Design the second wheel of a servo's gear train, which has to turn round a fixed post. With the underside of its teeth as zero, the post on its axis is 7.2 mm in diameter up to 1.1 mm, then 4.9 mm up to 2.7 mm. A steel pinion (module 0.3, 10 teeth, 20 degrees, profile shift +0.4) drives the wheel at 5:1 from 9.0 mm away, its teeth reaching from -0.5 to 1.8 mm. Above 1.8 mm a gear of 6.6 mm diameter turns on that same neighbouring axis. The wheel must carry a steel pinion of 12 teeth, module 0.3 and 25 degrees, with each tooth 0.05 mm thinner than standard and its end turned down to 3.8 mm from 2.7 to 4.0 mm. It passes on up to 0.20 N m, and turns at up to 476 rpm without load, greased, on moulded centres. We make 100,000 yearly.

The post fills the middle where a hub would go, so the wheel becomes a hat: a toothed brim below, and a crown that carries its pinion above the post.

The hollow is 7.8 mm across, 0.3 mm clear of the post all round, and 2.8 mm deep, 0.1 mm clear of its top. Outside, the crown is 10.8 mm, which leaves 0.3 mm to the gear on the next axis and a wall of 1.5 mm. A 0.4 mm fillet joins crown to brim.

At 5:1 the brim has 50 teeth. Their shift of -0.4 cancels the pinion's and keeps the centres at 9.0 mm. The force is 0.20 / 0.0075 = 27 N on a 1.2 mm face, which brass carries, and it turns and hobs easily. The teeth are thinned by 0.04 mm to run free on moulded centres.

The 1.2 mm roof is broached to the form of the pinion's twelve turned-down teeth, with 0.03 mm of grip, so they carry the torque directly.

The model, in CadQuery:

```python
"""Wheel 2. A hat, hollow to clear the post."""

import math
import cadquery as cq

BACKLASH = 0.01  # taken off every tooth; the wheels give more, so that they run free on moulded centres


class Gear:
    def __init__(self, module, teeth, shift, pressure=20, extra=0, backlash=BACKLASH):
        self.module, self.teeth, self.shift = module, teeth, shift
        self.pressure, self.extra, self.backlash = pressure, extra, backlash


WHEEL_2 = Gear(0.3, 50, -0.4, backlash=0.04)
PINION_2 = Gear(0.3, 12, 0, 25, -0.04)
EDGE = 0.1  # break on small turned edges
SEAT_D, WHEEL_BORE = 3.8, 3.4
SEAT_PRESS = 0.03
WHEEL_2_T = 1.2
HAT_D, HAT_H, HAT_BLEND = 10.8, 4, 0.4
HAT_BORE, HAT_ROOF = 7.8, 1.2


def tip_d(gear):
    return gear.module * (gear.teeth + 2 + 2 * gear.shift)


def root_d(gear):
    return tip_d(gear) - 4.5 * gear.module


def polar(radius, angle):
    return radius * math.cos(angle), radius * math.sin(angle)


def half_tooth(gear, radius):
    """Half the angle that an involute tooth takes up at this radius."""
    pressure, pitch_r = math.radians(gear.pressure), gear.module * gear.teeth / 2
    roll = math.acos(min(pitch_r * math.cos(pressure) / radius, 1))
    thickness = gear.module * (math.pi / 2 + 2 * gear.shift * math.tan(pressure)) + gear.extra - gear.backlash
    return thickness / (2 * pitch_r) + math.tan(pressure) - pressure - math.tan(roll) + roll


def gap_flanks(gear):
    """Points from root to tip on both flanks of the gap that follows the tooth on +x."""
    root, tip, middle = root_d(gear) / 2, tip_d(gear) / 2, math.pi / gear.teeth
    radii = [root + (tip - root) * share for share in (0, 0.3, 0.55, 0.8, 1.03)]
    return [[polar(r, middle + side * (middle - half_tooth(gear, r))) for r in radii] for side in (-1, 1)]


def tooth_gaps(gear, thickness):
    """All the gaps of a gear, from z = 0 up; a tooth points along +x."""
    (near, far), tip, middle = gap_flanks(gear), tip_d(gear) / 2, math.pi / gear.teeth
    gap = (
        cq.Workplane("XY")
        .moveTo(*near[0])
        .spline(near[1:], includeCurrent=True)
        .lineTo(*polar(tip + gear.module, middle))
        .lineTo(*far[-1])
        .spline(far[-2::-1], includeCurrent=True)
        .close()
        .extrude(thickness)
        .val()
    )
    return cq.Workplane("XY").polarArray(0, 0, 360, gear.teeth).eachpoint(lambda loc: gap.moved(loc))


def serration(gear):
    """Corners of the broach that lets a pinion's turned-down teeth into its wheel."""
    inner, outer = WHEEL_BORE / 2, (SEAT_D - SEAT_PRESS) / 2
    tooth = [(inner, -1), (outer, -1), (outer, 0), (outer, 1), (inner, 1)]
    return [polar(r, k * math.tau / gear.teeth + side * half_tooth(gear, r)) for k in range(gear.teeth) for r, side in tooth]


def serrated_bore(gear, length):
    broach = cq.Workplane("XY").polyline(serration(gear)).close().extrude(length)
    return broach.union(cq.Workplane("XY").circle(WHEEL_BORE / 2).extrude(length))


wheel = (
    cq.Workplane("XY")
    .circle(tip_d(WHEEL_2) / 2)
    .extrude(WHEEL_2_T)
    .edges("%CIRCLE")
    .chamfer(EDGE)
    .faces(">Z")
    .workplane()
    .circle(HAT_D / 2)
    .extrude(HAT_H - WHEEL_2_T)
)
wheel = wheel.edges(cq.selectors.RadiusNthSelector(0)).edges("<Z").fillet(HAT_BLEND)
wheel = wheel.faces(">Z").edges().chamfer(EDGE)

result = (
    wheel.cut(cq.Workplane("XY").circle(HAT_BORE / 2).extrude(HAT_H - HAT_ROOF))
    .cut(serrated_bore(PINION_2, HAT_H))
    .cut(tooth_gaps(WHEEL_2, WHEEL_2_T))
)
```
